Dust and grit must stay out of a drone battery's USB-C socket, and the cover that keeps them out should not get lost. From the centre of the socket's mouth, which is 8.34 x 2.56 mm with a 6.7 x 0.7 tongue just inside, the battery's end cap has a recess 10.7 x 5.5 mm and about 1.5 deep, whose floor is 1.1 thick and has a slot 1.5 x 2.3 mm, 4.85 to one side. The slot runs into the floor's hole for the socket, 9.1 x 3.4 mm, which the socket's shell of 8.94 x 3.26 fills once the cap is on. The cap's outer face is a dome of 105 mm radius, with its crown 11.3 above the socket's centre. Behind that floor, 5 mm in from the mouth, stands a circuit board, with free space beside the socket out to 10 mm from its centre; the cover is opened with a fingernail for each charge, and 60,000 are made a year.

The cover has to seal lightly, bend at every charge and stay attached, so lid, plug and tether are one injection moulding in TPE.

The lid is 10.4 x 5.2 mm, 0.15 mm clear of the recess all round, and stands 0.25 mm proud. A notch 1 mm deep, wider at its floor than at its mouth, gives a fingernail hold; being soft, it strips off the mould. The plug enters the socket by 1.2 mm and is 0.06 mm oversize a side, which holds it by friction. A slot in it clears the socket's tongue.

The tether is a strap of 0.65 x 2 mm through the slot. Behind the floor it runs along the socket, turns sideways in front of the board and ends in an anchor 3.2 mm wide, which can't follow through the 2.3 mm slot. It goes in through the socket's hole, before the cap is put over the socket. The strap draws out by 6.5 mm, enough to swing the lid aside.

The part in build123d (millimetres):

```python
"""Port cover. Plugs the USB-C socket's mouth; its notch is undercut for a fingernail. Its strap draws out by 6.5, until the anchor meets the back of the recess's floor.
The centre of the socket's mouth is at (0, -60.3, 17.7); the lid faces -y, z is up, and the strap is on the +x side."""

import math
from build123d import *

DRAFT = 0.7
SLOPE = math.tan(math.radians(DRAFT))
CAP_Y = -62.4
CAP_R = 105
CAP_MID = 29
PORT_Z = 17.7
PORT_SIZE = (10.4, 5.2)
USB_MOUTH = (8.34, 2.56)
USB_TONGUE = (6.7, 0.7)
USB_H = 5
PORT_PLUG = 1.2
PORT_PROUD = 0.25
NOTCH = (6.4, 2)
NOTCH_DEPTH = 1
STRAP = (0.65, 2)
STRAP_X = 4.85
STRAP_END = 9.4
ANCHOR = (1, 3.2)
GAUGE_Y = -55.3
PORT_MOUTH = GAUGE_Y - USB_H
ENDWAYS = Plane(origin=(0, 0, 0), x_dir=(-1, 0, 0), z_dir=(0, 1, 0))  # sketches in -x and z, heights along y
ADD, CUT, KEEP = Mode.ADD, Mode.SUBTRACT, Mode.INTERSECT


def outline(corners, height=0, inset=0, on=Plane.XY, least=0.3):
    """A sketch through corners (u, v, radius), moved in by inset."""
    if sum(a[0] * b[1] - a[1] * b[0] for a, b in zip(corners, corners[1:] + corners[:1])) < 0:
        corners = corners[::-1]
    spots = [Vector(c[0], c[1]) for c in corners]
    turns = []
    for k, spot in enumerate(spots):
        a, b = (spot - spots[k - 1]).normalized(), (spots[(k + 1) % len(spots)] - spot).normalized()
        inward = Vector(-a.Y - b.Y, a.X + b.X) / (1 + a.dot(b))
        spot = spot + inward * inset + Vector(0, 0, height)
        if len(corners[k]) < 3 or not corners[k][2]:
            turns.append([spot])
            continue
        radius = max(corners[k][2] - inset * math.copysign(1, a.cross(b).Z), least)
        half = math.acos(a.dot(b)) / 2
        run, bulge = radius * math.tan(half), radius * (1 / math.cos(half) - 1)
        turns.append([spot - a * run, spot + (b - a).normalized() * bulge, spot + b * run])
    turns = [[on.from_local_coords(p) for p in turn] for turn in turns]
    edges = []
    for turn, after in zip(turns, turns[1:] + turns[:1]):
        if len(turn) == 3:
            edges.append(Edge.make_three_point_arc(*turn))
        edges.append(Edge.make_line(turn[-1], after[0]))
    return Face(Wire(edges))


def rect(u0, u1, v0, v1, radius=0):
    return [(u0, v0, radius), (u1, v0, radius), (u1, v1, radius), (u0, v1, radius)]


def centred(size, u=0, v=0, radius=0):
    return rect(u - size[0] / 2, u + size[0] / 2, v - size[1] / 2, v + size[1] / 2, radius)


def ruled(*sketches):
    """A loft with straight flanks through like sketches; flanks that are flat or conical stay so."""
    def flank(a, b):
        if a.geom_type == GeomType.LINE and abs((a % 0).cross((b @ 0 - a @ 0).normalized()).dot(b % 0)) < 1e-9:
            return Face(Wire.make_polygon([a @ 0, a @ 1, b @ 1, b @ 0]))
        if a.geom_type == GeomType.CIRCLE and (b.arc_center - a.arc_center).cross(a.normal()).length < 1e-7 and (a % 0 - b % 0).length + (a % 1 - b % 1).length < 1e-7:
            axis = Axis(a.arc_center, (a @ 0 - a.arc_center).cross(a % 0))
            return Face.revolve(Edge.make_line(a @ 0, b @ 0), math.degrees(a.length / a.radius), axis)
        return Face.make_surface_from_curves(a, b)
    flanks = [flank(a, b) for low, high in zip(sketches, sketches[1:]) for a, b in zip(low.edges(), high.edges())]
    return Solid(Shell([sketches[0], *flanks, sketches[-1]]))


def drafted(corners, start, end, inset, slope, on):
    """A drafted extrusion: full size at start, narrower toward end."""
    taper = slope * abs(end - start)
    return ruled(outline(corners, start, inset, on, 0.3 + taper), outline(corners, end, inset + taper, on))


def pad(plans, start, end, mode=ADD, inset=0, slope=SLOPE, on=Plane.XY):
    """Extrudes one plan, or a pattern of them, with draft."""
    add([drafted(plan, start, end, inset, slope, on) for plan in (plans if isinstance(plans[0], list) else [plans])], mode=mode)


def pocket(plans, mouth, floor, **more):
    pad(plans, mouth, floor, CUT, **more)


def tail_face(depth, mode):
    """The end cap's domed outer face, or a surface depth behind it."""
    add(Solid.make_sphere(CAP_R - depth, Plane((0, CAP_Y + CAP_R, CAP_MID), x_dir=(0, 1, 0), z_dir=(0, 0, 1))), mode=mode)


thick, (near, far), bend = STRAP[0], (STRAP_X - STRAP[0] / 2, STRAP_X + STRAP[0] / 2), GAUGE_Y - 0.3
strap = [(near, PORT_MOUTH - 0.3), (far, PORT_MOUTH - 0.3), (far, bend - thick, 0.5), (STRAP_END, bend - thick), (STRAP_END, bend), (near, bend, 0.5 + thick)]
face = CAP_Y + (CAP_MID - PORT_Z) ** 2 / (2 * CAP_R) - PORT_PROUD
with BuildPart() as part:
    pad(centred(PORT_SIZE, 0, PORT_Z, 2.2), PORT_MOUTH, CAP_Y - 1, on=ENDWAYS)
    tail_face(-PORT_PROUD, KEEP)
    pad(centred(USB_MOUTH, 0, PORT_Z, 1.2), PORT_MOUTH, PORT_MOUTH + PORT_PLUG, inset=-0.06, on=ENDWAYS)
    pocket(centred(USB_TONGUE, 0, PORT_Z), PORT_MOUTH + PORT_PLUG, PORT_MOUTH, inset=-0.1, on=ENDWAYS)  # clears the socket's tongue
    pocket(centred(NOTCH, 0, PORT_Z, 0.9), face + NOTCH_DEPTH, face - 0.5, inset=-0.35, slope=0.35 / NOTCH_DEPTH, on=ENDWAYS)
    extrude(outline(strap, PORT_Z), STRAP[1] / 2, both=True)
    pad(centred(ANCHOR, ANCHOR[0] / 2 - STRAP_END, PORT_Z), bend, bend - thick, slope=0, on=ENDWAYS)

result = part.part
```
